The rotor of our two-phase stepper is built from thin sheets, and this is the sheet. It must give a full step of 1.8 degrees.

Sheets are piled into four cores of 13 mm. Ring magnets, 46 mm outside and 19.1 inside, lie between cores 1 and 2 and between cores 3 and 4. The cores on either side of a magnet must stand half a tooth pitch apart.

From the axis: the shaft's seat is 18.96 mm across with a flat at 8.7. The stator's bore is 50.15 mm, and centring errors can take 0.047 mm of the gap. A comb fixture sets the teeth while the cores are glued to the shaft.

The rotor gives 7 N m at standstill and turns at up to 1,500 rpm. With 104 sheets in each of 3,000 motors, that is 312,000 a year.

With two phases a step is a quarter of a tooth pitch, so 1.8 degrees needs 50 teeth.

At 312,000 a year a die is clear, and one die should serve all four cores. The bore's flat therefore lies a quarter of a pitch off the teeth. A core turned over then stands half a pitch from its mate.

The sheet is 0.5 mm M400-50A, 26 to a core. At 1,500 rpm the teeth see 25 × 50 = 1,250 Hz, which solid steel would turn into heat.

The tooth gaps are round, 2 mm across and 1.2 deep once ground, and leave tips about 1.2 mm wide. Their roots lie at 23.8 mm, outside the magnets' 23.

The bore is 19.00 mm, for glue and an easy slide; the comb takes up the flat's play. The bonded teeth are ground to 50 mm h6. That leaves a 0.075 mm gap, 0.028 more than the centring errors.

A sheet cut at 50 mm would leave nothing to grind, and in its bore's play it can stand 0.02 mm off the axis. The die therefore cuts the outside at 50.2 mm, for 0.1 mm of stock a side; the tooth gaps are placed from the ground size.

CAD program (CadQuery, mm):

```python
"""Rotor lamination."""

import math
import cadquery as cq

SHEET = 0.5
TEETH, TOOTH_GAP, TOOTH_DEEP = 50, 2, 1.2
TOOTH_PITCH = 360 / TEETH
CORE_SEAT_D, CORE_FLAT, CORE_PLAY = 18.96, 8.7, 0.04  # the shaft's seat, its flat from the axis, and the bore's play for glue
ROTOR_D, GRIND_STOCK = 50, 0.1  # size of the bonded teeth once ground, and the stock for it on each side

rotor_gaps = (
    cq.Workplane("XY")
    .polarArray(ROTOR_D / 2 - TOOTH_DEEP + TOOTH_GAP / 2, 90 + 0.25 * TOOTH_PITCH, 360, TEETH)
    .circle(TOOTH_GAP / 2)
    .extrude(SHEET)
)

bore_r = (CORE_SEAT_D + CORE_PLAY) / 2
flat_y = CORE_FLAT + CORE_PLAY / 2
flat_x = math.sqrt(bore_r**2 - flat_y**2)
bore = (
    cq.Workplane("XY")
    .moveTo(-flat_x, flat_y)
    .threePointArc((0, -bore_r), (flat_x, flat_y))
    .close()
    .extrude(SHEET)
)

lamination = (
    cq.Workplane("XY")
    .circle(ROTOR_D / 2 + GRIND_STOCK)
    .extrude(SHEET)
    .cut(rotor_gaps)
    .cut(bore)
)

result = lamination
```
